- Carries at least six microtubes, in opposite pairs, at 12,000 rpm in a small centrifuge. Tips of 38 mm tubes need 6,000 × g: radius 37.3 mm or more.
- Tube: 10.8 mm body, 13 mm rim, up to 40 mm long; full, 3.4 g with its centre 19.5 mm below the rim. Sleeves for smaller tubes have a 14 mm flange.
- Datum: hub axis, underside of the hub's flange, mm.
- Hub: 45° seat, diameter 12.4 at 0.5 to 10.8 at 1.3; cone to 9.9 at 8.6; neck 8.5 at 11.1; head 9.9 at 11.9, its underside 40° from the axis. Six flutes 2.38 wide, from 8 up to the hub's top at 13.8, root radius 2.5; 45° funnels at their tops meet in ridges.
- Comes off by hand, under 40 N.
- Fixed parts below: cone from radius 22.5 at −4 to 36 at −18; lip of radius 7.3 at −2, outside which drips must fall; bowl floor at −18, bowl wall from radius 46.5 there to 53 at −10.
- Ethanol wipes. 10,000 a year.

Eight holes of 11 mm lean 35 degrees, with mouths at 21.3 mm radius. That puts the tips at 43 mm, or 6,900 × g, and keeps long tubes about 3 mm off the bowl.

Each full tube pulls 0.0034 × 1,257² × 0.0325 = 175 N: 143 N across its hole and 100 N along it. Smooth cradles and a skirt about 4 mm thick carry this. With 30 to 40 MPa estimated at the fillets, glass-filled nylon is the choice; ABS would be at its yield.

It is injection moulded with a straight pull. The holes open downward along the axis, and grooves core out the cradles' sides.

Only the 45 degree seat locates the rotor. Two fingers, 1.1 mm thick, carry beads that overlap the hub's head by 0.25 mm as moulded and draw the rotor down. They bend 0.5 mm to let it off. Two pointed keys, 2.2 mm wide, find the flutes. The sleeve ends at 8 mm radius, so drips fall outside the lip.

CAD program (build123d, mm):

```python
"""Rotor."""

from math import cos, radians, tan
from build123d import *

wall = 2
places = 8
tilt = 35
rotor_r, skirt_z, crest_r, boss_r, boss_z = 41, 9, 29.2, 10, 13
mouth_r, mouth_z = 21.3, 19
rotor_t, web_r, rim_w, root_r = 4.1, 11.4, 4, 1.6  # a full 2 ml tube pulls 175 N
socket_r, socket_t, relief_r, groove_w, cradle_w = 24, 1.7, 20.8, 1.4, 7.6
socket_d = 11  # hole for 1.5 and 2 ml microtubes
shut_off = 3.5  # lean of the openings where the mould's halves meet
flange_r, flange_t = 6.2, 0.5  # the rotor sits on the flange's 45 degree seat alone, which can't wedge
bore_d = 10
cone_r = 5.5
cone_angle = 3.5
sleeve_r = 8
finger_z0 = 2
finger_z1 = 17
finger_t = 1.1
finger_arc = 70
bead_z = 11.6
bead_r = 4.45
ramp_angle = 40
key_w, key_r, key_z = 2.2, 3.9, 8.7
adapter_flange = 14
sockets = [Rot(0, 0, k * 360 / places) * Pos(mouth_r, 0, mouth_z) * Rot(0, -tilt, 0) for k in range(places)]
relief_plane = Plane(Pos(relief_r, 0, skirt_z) * Rot(0, shut_off, 0))
flip = Rot(180, 0, 0)


def turned(*profile, arc=360, towards=0):
    """A profile of (radius, height) revolved about Z, over an arc that is centred on a bearing."""
    with BuildPart() as ring:
        with BuildSketch(Plane.XZ.rotated((0, 0, towards - arc / 2))):
            with BuildLine():
                Polyline(*profile, close=True)
            make_face()
        revolve(revolution_arc=arc)
    return ring.part


def prism(x, y, z, width, depth, height, draft=1):
    """A block that narrows from its face at z, upward or downward."""
    with BuildPart() as block:
        with BuildSketch(Plane((x, y, z), x_dir=(1, 0, 0), z_dir=(0, 0, height))):
            Rectangle(width, depth)
        extrude(amount=abs(height), taper=draft)
    return block.part


def dish_z(r):
    return mouth_z + 0.2 + (r - mouth_r) * tan(radians(tilt))


def sector(r0, r1, arc, z0, z1, draft, corner=0):
    """Two opposite ring sectors on the Y axis."""
    with BuildPart() as pair:
        with BuildSketch(Plane.XY.offset(z0)) as outline:
            Circle(r1)
            Circle(r0, mode=Mode.SUBTRACT)
            reach = 2 * r1 * tan(radians(arc / 2))
            Polygon((0, 0), (reach, 2 * r1), (-reach, 2 * r1), align=None, mode=Mode.INTERSECT)
            if corner:
                fillet(outline.vertices().group_by(Axis.Y)[-1], corner)
        extrude(amount=z1 - z0, taper=draft)
        mirror(about=Plane.XZ)
    return pair.part


def finger_windows():
    """The room round the fingers; its edges lean more where it breaks through the sleeve."""
    with BuildPart() as windows:
        add(flip * sector(4.5, boss_r - 1.3, 106, -boss_z - 1, -skirt_z, 0.6, 1.5))
        extrude(windows.faces().group_by(Axis.Z)[0], skirt_z - finger_z0, taper=shut_off)
    return windows.part


def hub_seat(r):
    """The (radius, height) of a point on the seat between hub and rotor."""
    return r, flange_t + flange_r - r


def cone_at(z):
    return cone_r - (z - hub_seat(cone_r)[1]) * tan(radians(cone_angle))


def cone_z(r):
    return hub_seat(cone_r)[1] + (cone_r - r) / tan(radians(cone_angle))


def sleeve_at(z):
    return sleeve_r + z * tan(radians(shut_off))


def socket_bore():
    """A tube's hole with its lead-in and the flat seat for a rim or an adapter's flange."""
    r = socket_d / 2
    return turned((0, -18), (r, -18), (r, -0.5), (r + 0.5, 0), (adapter_flange / 2 + 0.2, 0), (adapter_flange / 2 + 0.6, 1), (0, 1))


def socket_relief():
    """Opens a slanted hole downward, with round corners, so that it draws along the rotor's axis."""
    with BuildPart() as relief:
        with BuildSketch(relief_plane):
            RectangleRounded(socket_d, socket_d - 0.02, root_r, align=(Align.MIN, Align.CENTER))
        extrude(amount=mouth_z - skirt_z, taper=0.6)
        middle = Plane(sockets[0] * Rot(0, 90, 0))
        split(bisect_by=middle, keep=Keep.BOTTOM)
        with BuildPart():  # a groove of even depth cores out each side of the tube's cradle
            with GridLocations(0, cradle_w + groove_w, 1, 2):
                add(prism(socket_r + 7, 0, skirt_z, 14, groove_w, 9.5, 0.6))
            split(bisect_by=middle.offset(socket_d / 2), keep=Keep.BOTTOM)
    return relief.part


def rotor_socket():
    """The sleeve under the dish that guides a tube and leads its load into the skirt."""
    with BuildPart() as socket:
        with BuildSketch(Plane.XY.offset(skirt_z)):
            SlotCenterPoint((rotor_r, 0), (socket_r, 0), socket_d + 2 * socket_t)
        extrude(amount=mouth_z, taper=-0.6)
        add(turned((boss_r, skirt_z), (rotor_r - 1, skirt_z), (crest_r - 0.2, dish_z(crest_r) - 2.2), (boss_r, dish_z(boss_r) - 1.4)), mode=Mode.INTERSECT)
    return socket.part


ramp = 1 / tan(radians(ramp_angle))

r, under = bore_d / 2, rotor_t / cos(radians(tilt))
waist = (r + 0.05, cone_z(r + 0.05))
with BuildPart() as rotor:
    # the sleeve ends in a drip edge outside the cover's lip
    with BuildSketch(Plane.XZ) as section:
        root, vault = (sleeve_at(skirt_z), skirt_z), (crest_r - 1, dish_z(crest_r - 1) - under)
        Polygon(waist, hub_seat(cone_r), hub_seat(flange_r + 0.1), (sleeve_r - 0.5, 0), (sleeve_r, 0), root, (web_r, skirt_z), vault,
                (rotor_r - rim_w, skirt_z), (rotor_r, skirt_z), (rotor_r - 0.1, skirt_z + wall),
                (crest_r, dish_z(crest_r)), (boss_r + 0.3, dish_z(boss_r + 0.3)), (boss_r, boss_z), (r, boss_z), (r, bead_z), align=None)
        for corner, radius in (((crest_r, dish_z(crest_r)), 4), (vault, 3), (root, 1.5), ((rotor_r, skirt_z + wall), 3)):
            fillet(section.vertices().sort_by_distance((*corner, 0))[0], radius)
    revolve()
    with PolarLocations(0, places):
        add(rotor_socket())
    fillet(rotor.edges(Select.NEW).filter_by(lambda edge: edge.center().Z > skirt_z + 0.1), root_r)
    with Locations(*sockets):
        add(socket_bore(), mode=Mode.SUBTRACT)
    with PolarLocations(0, places):
        add(socket_relief(), mode=Mode.SUBTRACT)
    # two driving keys, pointed to find the hub's flutes
    with BuildSketch(Plane.YZ.offset(key_r), Plane.YZ.offset(-key_r - wall)):
        Polygon((0, key_z), (key_w / 2, key_z + 1.3), (key_w / 2, boss_z), (-key_w / 2, boss_z), (-key_w / 2, key_z + 1.3), align=None)
    extrude(amount=wall)
    # two spring fingers, drawn as moulded, with their beads in the hub by the preload
    add(finger_windows(), mode=Mode.SUBTRACT)
    with BuildPart() as pair:
        foot = cone_at(finger_z0)
        add(turned((foot, finger_z0), (foot + finger_t, finger_z0), (waist[0] + finger_t, waist[1]), (r + finger_t - 0.03, finger_z1),
                   (r + 0.05, finger_z1), (r, bead_z), waist))
        add(sector(r - 1, sleeve_r, finger_arc, finger_z0, finger_z1, 0.5), mode=Mode.INTERSECT)
        fillet(pair.edges().group_by(Axis.Z)[-1].filter_by(GeomType.LINE), 1.5)
    for side in (-90, 90):
        add(turned((bead_r, bead_z), (bead_r + 1, bead_z - 2), (bead_r + 1, bead_z + ramp), arc=40, towards=side))

result = rotor.part
```
